- Drives a rubber track, 80 mm wide, on an outdoor robot. Positions are from the track's middle.
- Track: pitch 20.5 mm along its cord, which runs 2 mm outside the sprocket's rim. Drive lugs at both edges, from 26 to 39.5 mm, are 5.5 mm long at the root and 4.5 high. A row of guide horns in the middle is 22 mm wide and 11 high.
- Hub: a 24.9 mm tube that passes right through, with a 48 mm flange whose inner face lies at 19 mm on the outboard side. The flange has six 4.3 mm holes on a 38 mm circle.
- Torque: 11.3 N m at most, both ways.
- Room: nothing may stand out past the track's edges. To suit the gearing, the rim should be between 70 and 80 mm across.
- Mud and grit; 600 a year, without moulds.

Twelve pitches make 246 mm, which is the circumference at the cord for a rim of 74.4 mm, so twelve lugs fit round it. I turn it from nylon rod, then mill the pockets.

Each end has twelve pockets, 7.5 mm wide and 6 deep, which leaves 2 mm of play along the track and 1.5 mm below the lugs for grit. They start at 25 mm and open to the ends, where mud can get out. A waist in the middle, 25 mm wide and 49 across, lets the horns pass with 1.7 mm under their tips.

The hub's flange lies in a 50 mm recess, 20 mm deep. The other end has the same recess for the nuts, so the sprocket fits either way round.

Three bolts through 4.3 mm holes carry the torque: 11.3 / 0.019 / 3 = 198 N each. The flange pushes them at one end only, so they bend and bear mostly on the first 10 mm of nylon: 198 / (4 × 10) = 5 MPa, and about twice that at the very edge. Even wet nylon stands some 30 MPa, so three of the six holes are enough.

CAD program (CadQuery, mm):

```python
"""Sprocket."""

import math
import cadquery as cq

drive_lug_u = 26
sprocket_d, sprocket_w, sprocket_teeth = 74.4, 78, 12  # twelve pitches of the track go round it on the cord's line
pocket_w, pocket_h, pocket_u = 7.5, 6, drive_lug_u - 1
waist_d, waist_w, recess_d, recess_u = 49, 25, 50, 19
hub_d = 25
hub_pcd = 38


def polar(r, degrees):
    return r * math.cos(math.radians(degrees)), r * math.sin(math.radians(degrees))


plain_bore = 4.3
hub_bolt_angles = (0, 120, 240)

a, b = sprocket_w / 2, waist_w / 2
sprocket = (
    cq.Workplane("XZ")
    .polyline([
        (sprocket_d / 2 - 0.5, -a), (sprocket_d / 2, -a + 0.5), (sprocket_d / 2, -b),
        (waist_d / 2, -b), (waist_d / 2, b),
        (sprocket_d / 2, b), (sprocket_d / 2, a - 0.5), (sprocket_d / 2 - 0.5, a),
        (recess_d / 2 + 1, a), (recess_d / 2, a - 1), (recess_d / 2, recess_u),
        (hub_d / 2, recess_u), (hub_d / 2, -recess_u),
        (recess_d / 2, -recess_u), (recess_d / 2, -a + 1), (recess_d / 2 + 1, -a),
    ])
    .close()
    .revolve(360, (0, 0, 0), (0, 1, 0))
)

# pockets for the track's drive lugs
pockets = (
    cq.Workplane("XY")
    .workplane(offset=pocket_u)
    .polarArray(sprocket_d / 2, 0, 360, sprocket_teeth)
    .slot2D(2 * pocket_h, pocket_w)
    .extrude(a - pocket_u)
)
sprocket = sprocket.cut(pockets).cut(pockets.mirror("XY"))

sprocket = (
    sprocket.copyWorkplane(cq.Workplane("XY", origin=(0, 0, a)))
    .pushPoints([polar(hub_pcd / 2, t) for t in hub_bolt_angles])
    .hole(plain_bore)
)

result = sprocket
```
